Needed: the toothed wheel that drives a small crawler's rubber track, 240 a year. The machines are hired out and come back full of grit, so it should outlast several hires and be cheap to replace.

- Track: 60 mm pitch. Its steel cords lie 6 mm from the inside of a 14 mm thick band. Each link has a window, 18 mm wide and 31 mm long, for a tooth.
- One turn should move the track about 0.54 m.
- Teeth must not stand out beyond the band, where stones would strike them.
- It mounts on a hub with a 60 mm register and six M8 bolts on an 86 mm circle.
- Torque 70 N m, 140 at peak, in both directions.

Nine teeth at 60 mm pitch give the 0.54 m per turn. The cords set the true pitch radius, 540 / 2π = 86 mm, so the band rests on a root circle 6 mm smaller, 80 mm in radius.

The teeth end at a radius of 92 mm, 2 mm short of the band's outside. They taper from about 24 mm at the root circle to 11 at the tip, with 4 mm fillets, and enter a 31 mm window freely. The plate is 12 mm thick, which leaves 3 mm each side for mud.

Peak pull is 140 / 0.086 = 1,630 N. Even one tooth alone, loaded at its tip, would bend with under 20 MPa. Wear decides, so it is laser cut from 450 HB plate, hard right through and without heat treatment.

The cut plate is centred by its teeth, and the register is bored and the bolt holes drilled in that one set-up, so the teeth run true. Nine 16 mm holes lie in line with the teeth.

The part in build123d (millimetres):

```python
"""Sprocket."""

from math import cos, hypot, pi, radians, sin
from build123d import *

TRACK_PITCH = 60
BAND_T = 14
CORD_DEPTH = 6
SPROCKET_TEETH = 9
SPROCKET_T = 12
SPROCKET_ROOT = round(SPROCKET_TEETH * TRACK_PITCH / (2 * pi)) - CORD_DEPTH
HUB_REGISTER = 60
HUB_PCD = 86
CLEARANCE = {3: 3.4, 4: 4.5, 5: 5.5, 6: 6.6, 8: 9, 10: 11, 16: 17}


def ring_of(count, pcd, start=0):
    return [(pcd / 2 * cos(a), pcd / 2 * sin(a)) for a in (radians(start + 360 * k / count) for k in range(count))]


def holes(spots, d, depth, plane=Plane.XY):
    """Holes that reach so far to both sides of the plane."""
    with Locations(*[plane.location * Pos(*spot) for spot in spots]):
        Cylinder(d / 2, 2 * depth, mode=Mode.SUBTRACT)


root, tip = SPROCKET_ROOT - 4, SPROCKET_ROOT + BAND_T - 2
with BuildPart() as part:
    with BuildSketch() as sketch:
        Circle(SPROCKET_ROOT)
        with PolarLocations(0, SPROCKET_TEETH, start_angle=180):
            Polygon((root, -14), (tip, -5.5), (tip, 5.5), (root, 14), align=None)
        fillet([v for v in sketch.vertices() if hypot(v.X, v.Y) > SPROCKET_ROOT + 1 or abs(v.Y) > 1e-6], 4)
    extrude(amount=SPROCKET_T)
    holes([(0, 0)], HUB_REGISTER, SPROCKET_T)
    holes(ring_of(6, HUB_PCD), CLEARANCE[8], SPROCKET_T)
    holes(ring_of(SPROCKET_TEETH, 126, 180), 16, SPROCKET_T)

result = part.part
```
